On a lifting machine, a cable 18 mm thick hangs from a clip on the carriage and loops to a swinging arm. When the arm swings left, the cable would rub on the column's edge. A guard that travels with the carriage must prevent this.

Datum: the middle of the carriage plate's front face; x to the right, y backwards, z up.
- A steel bracket lies on that face and reaches out to the left. It has two holes for M6 screws, put in from the front, at x -217, z -2 and 18.
- The carriage plate ends at x -200. The column's edge passes behind at y 28.
- The clip is at z 12. The cable can touch down to about z -270 and leans on the guard with up to 50 N.
- A knob's collar, 30 mm across, sits above at z 69.
- Yearly need: 60.

The guard is a straight bar hung behind the bracket, beside the carriage plate. Flat bar of 30 x 20 mm in 6061-T6 is sawn to 26 mm wide and 310 mm long, drilled and tapped. A straight piece will do, but not with sharp edges: the cable leans and rubs on them with up to 50 N, and they would cut into it. So the four long edges and those of the lower end are milled to a radius of 3 mm.

It reaches from z 36 down to z -274, which covers the cable's range and leaves 18 mm to the knob's collar. Its 20 mm depth keeps it 8 mm in front of the passing column edge, and there are 4 mm between it and the carriage plate.

Two M6 threads go right through, 20 mm apart. The cable's 50 N at the lower end turn the bar about them with 50 x 0.28 = 14 Nm, or 0.7 kN on each screw, which their clamping holds. The bar itself, whose rounded edges take 4% off its section modulus, sees 14,000 / (0.96 x 20 x 26² / 6) = 6 MPa.

CAD program (OpenSCAD, mm):

```openscad
// Cable bar. It keeps the arm's cable off the column's edge.
// The origin is in the middle of the carriage plate's back face, 25 mm behind the brief's datum: the plate's front face is at y -25.

$fn = 96;

PLATE_T = 25;
CABLE_BAR_X = -217;
CABLE_BAR_SCREW_Z = [-2, 18];
CABLE_BAR = [26, 20, 310];
CABLE_BAR_EDGE = 3;  // the cable leans and rubs on the edges
CABLE_BAR_SCREW = 6;
eps = 0.01;

// A round post that stands on z 0, with its lower end rounded to a half ball.
module post(r, h) {
    rotate_extrude()
        polygon(concat(
            [for (i = [0 : $fn / 4]) let (a = -90 + i * 360 / $fn) [r * cos(a), r + r * sin(a)]],
            [[r, h], [0, h]]
        ));
}

// A block centred on z, with its long edges and the lower end's rounded.
module rounded_bar(size, r) {
    hull()
        for (x = [-1, 1], y = [-1, 1])
            translate([x * (size[0] / 2 - r), y * (size[1] / 2 - r), 0])
                post(r, size[2]);
}

difference() {
    translate([CABLE_BAR_X, CABLE_BAR[1] / 2 - PLATE_T, 36 - CABLE_BAR[2]])
        rounded_bar(CABLE_BAR, CABLE_BAR_EDGE);

    for (z = CABLE_BAR_SCREW_Z)
        translate([CABLE_BAR_X, -PLATE_T - eps, z])
            rotate([-90, 0, 0])
                cylinder(d = CABLE_BAR_SCREW, h = CABLE_BAR[1] + 2 * eps);
}
```
